- Datum: a carriage's flat side face, with two M3 threads, 5 mm deep and 8 mm apart along the travel.
- Job: break the infrared beam of three fixed slot sensors as the carriage passes.
- Sensor slots: 5 mm wide, centred 0.75 mm outside the side face. They open 7.5 mm below the thread line and end 16.7 mm below it.
- Beams: at the two ends of the stroke, the limit beams are 10.7 mm and 11.2 mm beyond the middle of the threads. They should switch 2 to 5 mm later.
- A cover skirt beside the part has an opening that reaches 4 mm above the thread line, and 16.5 mm and 9 mm to either side of the middle.
- No load; up to 500 mm/s; dry workshop.
- Yearly need: 2,000.

A flat plate is enough, since the slots lie right beside the carriage's face. It is laser cut from 1.5 mm DC01 and zinc plated. At that thickness it runs in the middle of the slot, with 1.75 mm free on each side.

The width sets the switching points. At 15 mm, its edges are 7.5 mm from the middle, so the limits trip 3.2 mm and 3.7 mm past the stroke. It also clears the near side of the cover's opening by 1.5 mm.

The plate is 16.5 mm high. It dips 6 mm into the slot and stays 3.2 mm off the bottom. Its top is 3 mm above the thread line, 1 mm inside the opening.

Two 3.4 mm holes take the M3 screws. The corners are rounded 1.5 mm.

CAD program (build123d, mm):

```python
"""Flag, drawn lying flat: x runs along the travel, y is up with the thread line at y = 67, and z = 0 lies on the carriage's side face."""

from build123d import *

CLEAR = {3: 3.4, 4: 4.5, 5: 5.5}
FLAG_W, FLAG_T, FLAG_R, FLAG_Z, FLAG_HOLES = 15, 1.5, 1.5, (53.5, 70), [(s * 4, 67) for s in (-1, 1)]
DOWN = (Align.CENTER, Align.CENTER, Align.MAX)


def on_z(z, points, way=Rot()):
    return [Pos(x, y, z) * way for x, y in points]


def drill(places, d, depth):
    with Locations(*places):
        Cylinder(d / 2, depth, align=DOWN, mode=Mode.SUBTRACT)


with BuildPart() as flag:
    with BuildSketch():
        with Locations((0, sum(FLAG_Z) / 2)):
            RectangleRounded(FLAG_W, FLAG_Z[1] - FLAG_Z[0], FLAG_R)
    extrude(amount=FLAG_T)
    drill(on_z(FLAG_T, FLAG_HOLES), CLEAR[3], FLAG_T)

result = flag.part
```
